This pinion drives the output gear of a steering servo and is the last step before the horn. Its tooth force reaches 105 N at stall, at up to 490 rpm on 6 V, reversing, in grease.

It turns in two bronze bushes with 2.0 mm bores, 1.7 mm deep, whose faces look at each other across 5.5 mm. Measure heights from the lower face. The lower bush carries 77 N.

The output gear has 39 teeth, module 0.4, 20°, shift -0.4, at 9.8 mm centres, and occupies heights of 0.25 to 2.85 mm. A steel wheel that brings 0.21 N m is pressed on from above and sits between 3.1 and 5.2 mm; its hole can be broached to any form.

Free play in the bushes is felt at the horn and should stay under 0.02 mm. Plan for 8,000 a year.

With 39 teeth at 9.8 mm centres, the pinion has ten, shifted by +0.4. It is solid, so the whole 3.32 mm root section stands behind the teeth, and it turns on journals of its own.

Each journal is 1.985 mm thick and 1.6 mm long. That leaves 0.015 mm of play, which calls for grinding after hardening. With 77 N about 0.8 mm from the shoulder, the journal bends at some 80 MPa, little for this steel.

The rest is turned and hobbed from 16MnCr5 and case-hardened, for hard flanks on a tough core. The tips are cut back to 5.02 mm so that they stay thick enough for the hard layer.

Above the output gear the teeth are turned down to 4.2 mm. The wheel is pressed over them against a shoulder, and their form carries 0.21 N m without a key. The toothed body is 5.35 mm long, which leaves 0.15 mm of end float between the bushes.

CAD program (FreeCAD, mm):

```python
"""Third pinion, with z = 0 on the end of its lower journal; the lower bush's face lies at z = 1.55.

The constants named _Z are heights in the servo, where that face lies at 17.6.
"""

import math
import FreeCAD as App
import Part
from FreeCAD import Vector

PRESSURE_ANGLE, SHIFT, SHORT_TIP, BACKLASH = 20, 0.4, 0.87, 0.01
MODULE, TEETH = 0.4, 10
THIRD_WHEEL_Z = 20.7
STUB_LEAD = 0.25
BORE_LEAD = 0.15
THIRD_GEAR_Z, THIRD_GEAR_L, JOURNAL_L, JOURNAL_PLAY = 17.65, 5.35, 1.6, 0.015
BUSH_BORE = 2


def pitch_d():
    return MODULE * TEETH


def tip_d(addendum):
    return MODULE * (TEETH + 2 * SHIFT + 2 * addendum)


def root_d():
    return MODULE * (TEETH + 2 * SHIFT - 2.5)


def seat_d():
    """Where the wheel sits, the pinion's teeth are turned down to half their height."""
    return round((tip_d(SHORT_TIP) + root_d()) / 2, 1)


def polar(radius, angle):
    return Vector(radius * math.cos(math.radians(angle)), radius * math.sin(math.radians(angle)), 0)


def flank(inner_d, outer_d):
    """One flank of a tooth, from inside to outside: radius, and degrees from the tooth's middle."""
    pressure = math.radians(PRESSURE_ANGLE)
    base = pitch_d() / 2 * math.cos(pressure)
    thickness = MODULE * (math.pi / 2 + 2 * SHIFT * math.tan(pressure)) - BACKLASH
    start, points = max(base, inner_d / 2), []
    for k in range(5):
        radius = start + (outer_d / 2 - start) * (k / 4) ** 1.5
        roll = math.acos(min(1, base / radius))
        half = thickness / pitch_d() + math.tan(pressure) - pressure - math.tan(roll) + roll
        points.append((radius, math.degrees(half)))
    return points


def spline(points):
    curve = Part.BSplineCurve()
    curve.interpolate(points)
    return curve.toShape()


def toothed(inner_d, outer_d):
    """The outline of a gear, with a tooth on +x."""
    side, step = flank(inner_d, outer_d), 360 / TEETH
    foot, (knee, foot_half), (tip, tip_half) = inner_d / 2, side[0], side[-1]
    edges = []
    for middle in (k * step for k in range(TEETH)):
        edges.append(Part.LineSegment(polar(foot, middle - foot_half), polar(knee, middle - foot_half)).toShape())
        edges.append(spline([polar(radius, middle - half) for radius, half in side]))
        edges.append(Part.Arc(*(polar(tip, middle + turn) for turn in (-tip_half, 0, tip_half))).toShape())
        edges.append(spline([polar(radius, middle + half) for radius, half in reversed(side)]))
        edges.append(Part.LineSegment(polar(knee, middle + foot_half), polar(foot, middle + foot_half)).toShape())
        edges.append(Part.Arc(*(polar(foot, middle + turn) for turn in (foot_half, step / 2, step - foot_half))).toShape())
    return Part.Face(Part.Wire(edges))


def turned(*points):
    """A round body about z, from its half section (radius, z)."""
    corners = [Vector(radius, 0, z) for radius, z in points]
    section = Part.Face(Part.makePolygon(corners + corners[:1]))
    return section.revolve(Vector(0, 0, 0), Vector(0, 0, 1), 360)


def pinion_profile():
    """A pinion's turned blank from its foot up, as (diameter, z)."""
    tip, stub, journal = tip_d(SHORT_TIP), seat_d(), BUSH_BORE - JOURNAL_PLAY
    shoulder, top, end = JOURNAL_L + THIRD_WHEEL_Z - THIRD_GEAR_Z, JOURNAL_L + THIRD_GEAR_L, 2 * JOURNAL_L + THIRD_GEAR_L
    return [(journal - 2 * BORE_LEAD, 0), (journal, BORE_LEAD), (journal, JOURNAL_L), (tip - 2 * BORE_LEAD, JOURNAL_L), (tip, JOURNAL_L + BORE_LEAD),
            (tip, shoulder), (stub, shoulder), (stub, top - STUB_LEAD), (stub - 2 * STUB_LEAD, top),
            (journal, top), (journal, end - BORE_LEAD), (journal - 2 * BORE_LEAD, end)]


profile = pinion_profile()
length = profile[-1][1]

blank = turned((0, 0), *[(d / 2, z) for d, z in profile], (0, length))
blank.rotate(Vector(0, 0, 0), Vector(0, 0, 1), 180 / TEETH)  # the seam lies in a gap between teeth
teeth = toothed(root_d(), tip_d(1)).extrude(Vector(0, 0, length))

result = blank.common(teeth)
Part.show(result)
```
